Please design the piece that ties the front of a cleaning robot's steel frame together. Measure x from the centre plane, y rearward and z up from the floor.

It stands with its front face at y = -250, between two side plates whose inner faces are at x = ±168. It reaches from the castor plate's top at z 82.35 to the chassis plate's underside at z 328.65.

A sensor junction box sits on its front at z 200. The box's flange is 138 wide and 56 high, with M4 screws at x = ±62. Sensor leads cross from back to front between z 260 and 300, out to x = ±121.

When one castor hangs over a gap, the other pushes its side of the frame up with 800 N, and this piece must keep the frame square. It is splashed from below. We build 150 robots a year.

The job is to carry shear from side to side, so a flat plate welded on all four edges is enough: 4.76 mm S235, laser-cut, 336 x 246.3.

Two windows 250 wide with 20 mm corners go through it. The upper one, z 250 to 306, passes the leads. The lower one, 44 high, takes out about 0.4 kg that the load does not need. Between them a web 100 high stays solid and carries the junction box on two tapped M4 holes.

That web also does most of the structural work. With 800 N across a 250 mm window, it bends with 800 x 125 = 100 N m, and 100,000 / (4.76 x 100² / 6) = 12.6 MPa. Strips of 43 mm remain at each side and about 23 mm at top and bottom, so the weld edges stay continuous.

It is coated together with the frame.

The model, in CadQuery:

```python
"""Front cross plate."""

import cadquery as cq

THICK = 6.35
PLATE = 4.76

FLOOR_Z = 335
CASTOR_TOP = 76
BUMPER_Z = CASTOR_TOP + THICK
FRAME_X = 168  # inner face of the chassis' side plates
UNDERSIDE = FLOOR_Z - THICK
CROSS_Y = (-250, 212)
JUNCTION = (0, 200)
FEET = {"junction": [(-62, 0), (62, 0)]}

front = cq.Workplane("XZ", origin=(0, CROSS_Y[0], 0))


def windows(*openings):
    """Rounded openings (u, v, wide, high, corner) through the plate."""
    cutter = cq.Workplane("XZ")
    for u, v, wide, high, corner in openings:
        cutter = cutter.add(
            front.center(u, v).rect(wide, high).extrude(-PLATE).edges("|Y").fillet(corner).val()
        )
    return cutter.combine()


plate = (
    front.center(0, (BUMPER_Z + UNDERSIDE) / 2)
    .rect(2 * FRAME_X, UNDERSIDE - BUMPER_Z)
    .extrude(-PLATE)
    .cut(windows((0, 278, 250, 56, 20), (0, 128, 250, 44, 20)))
)
plate = plate.cut(front.center(*JUNCTION).pushPoints(FEET["junction"]).circle(4 / 2).extrude(-PLATE))

result = plate
```
